Twenty of these fingers connect a fixed copper tongue to a plug-in blade in a 3200 A circuit breaker, ten on each side. Heights are from the common mid-plane of tongue and blade, lengths forward from the centre of the tongue's groove.

- Tongue: surface at height 10 mm, ending at 12 mm. Its groove has a 5 mm radius centred at height 13 mm; the finger rocks in it.
- Blade: 20 mm thick, with a 20° taper 7 mm long at its tip. It stops with its tip at 15 mm and must be touched at 30 mm.
- The finger must follow a blade that sits 2 mm off centre.
- A spring tooth presses with 80 N at 15 mm, height 22 mm.
- Fingers stand side by side at 8.2 mm pitch.
- Room: from −10 to 37 mm.
- Current: 160 A each, continuously.
- Needed: 480,000 a year.

At 480,000 a year, and with one constant profile, this is a stamping: fine-blanked from 8 mm ETP copper, barrelled and silvered. The 8 mm leaves 0.2 mm between neighbours.

The heel is a 5 mm radius that fits the groove. The crest, rounded to 10 mm, touches the blade 30 mm away. Beyond the crest this rounding runs on up to 35°, and the nose ends at 36.5 mm, so that the blade's tip lifts it. A shorter nose that rose at only 20°, like the blade's taper, would work only up to 1.2 mm off centre: at 2 mm the blade's tip edge comes in at height 9.5 mm, above the tipped finger's slope, which would end at 8.6 mm, and would strike the nose's 1.5 mm rounding at 66°, where it can jam. With the 35° nose, the edge meets the tipped finger at 31°.

Over the tongue the underside stands 0.8 mm clear. With the blade away, the finger tips until it rests on the tongue's end, 12 mm from the groove. The crest then drops 0.8 × 30 / 12 = 2 mm, which is the misalignment it must follow. At 15 mm, midway, the spring would give heel and crest 40 N each, but it would press 3 mm beyond that rest, and nothing would hold the heel down: the finger could tip on over the tongue's end, lift its heel and drop its nose into the blade's way. The spring's designer is therefore asked to move the tooth back by 4 mm, to press at 11 mm, still with 80 N; heel and crest then get 51 and 29 N. The finger depends on this, and its flat back takes the tooth there.

The thinnest place between the contacts is 10.5 × 8 mm, so 160 A gives 1.9 A/mm².

CAD program (build123d, mm):

```python
"""Cluster finger. Its heel rocks in the tongue's groove; the blade's taper lifts its nose, and the blade's tip goes 15 past the crest.

y runs forward from 33 behind the groove's centre, z up from the mid-plane of tongue and blade.
"""

from math import copysign, cos, radians, sin, tan
from build123d import *

def polar(centre, r, angle):
    return centre[0] + r * cos(radians(angle)), centre[1] + r * sin(radians(angle))


BAR_T = 20
TONGUE_END = 45
GROOVE_Y = 33
GROOVE_DEPTH = 2
JAW_T = 8
JAW_R = 5
JAW_Y = 63
JAW_NOSE = 6.1
JAW_RAMP = 20  # behind the crest
NOSE_RAMP = 35  # beyond it; the tip edge of a blade 2 off centre meets the tipped nose at 31 degrees
JAW_BACK = 22
JAW_FLOAT = 0.8  # of a finger over the tongue; it lets the crest follow a blade 2 off centre
ADD = Mode.ADD


def outline(*corners, mode=ADD):
    """A polygon; a corner with a third number is rounded to that radius."""
    face = Face(Wire.make_polygon([corner[:2] for corner in corners]))
    for u, v, *radius in corners:
        if radius:
            face = face.fillet_2d(radius[0], [face.vertices().sort_by_distance((u, v, 0))[0]])
    add(face if face.normal_at().Z > 0 else -face, mode=mode)


def discs(d, *centres, mode=ADD):
    with Locations(*centres):
        Circle(d / 2, mode=mode)


def knee_path(level, touch, slope, r, tail):
    """Three corners of a leaf that leaves a level at that slope, touches a point with a knee of radius r, and turns back."""
    way = copysign(1, touch[1] - level)
    crest = (touch[0], touch[1] + way * r * (1 / cos(radians(slope)) - 1))
    return (crest[0] - abs(crest[1] - level) / tan(radians(slope)), level), crest, polar(crest, tail, -way * slope)


heel, land, crown = BAR_T / 2 - GROOVE_DEPTH + JAW_R, BAR_T / 2 + JAW_FLOAT, 10
relief, *_ = knee_path(BAR_T / 2 + 1.5, (JAW_Y, BAR_T / 2), JAW_RAMP, crown, JAW_NOSE)
crest = polar((JAW_Y, BAR_T / 2 + crown), crown / cos(radians((NOSE_RAMP + JAW_RAMP) / 2)), (NOSE_RAMP - JAW_RAMP) / 2 - 90)  # where the two ramps meet, under the crown
nose = polar(crest, JAW_NOSE, NOSE_RAMP)
with BuildPart() as finger:
    with BuildSketch(Plane.YZ.offset(-JAW_T / 2)):
        outline((GROOVE_Y - JAW_R, heel), (GROOVE_Y, land), (TONGUE_END + 1, land), relief, (*crest, crown), (*nose, 1.5), (nose[0], JAW_BACK, 4), (GROOVE_Y - JAW_R, JAW_BACK, 4))
        discs(2 * JAW_R, (GROOVE_Y, heel))
    extrude(amount=JAW_T, dir=(1, 0, 0))

result = finger.part
```
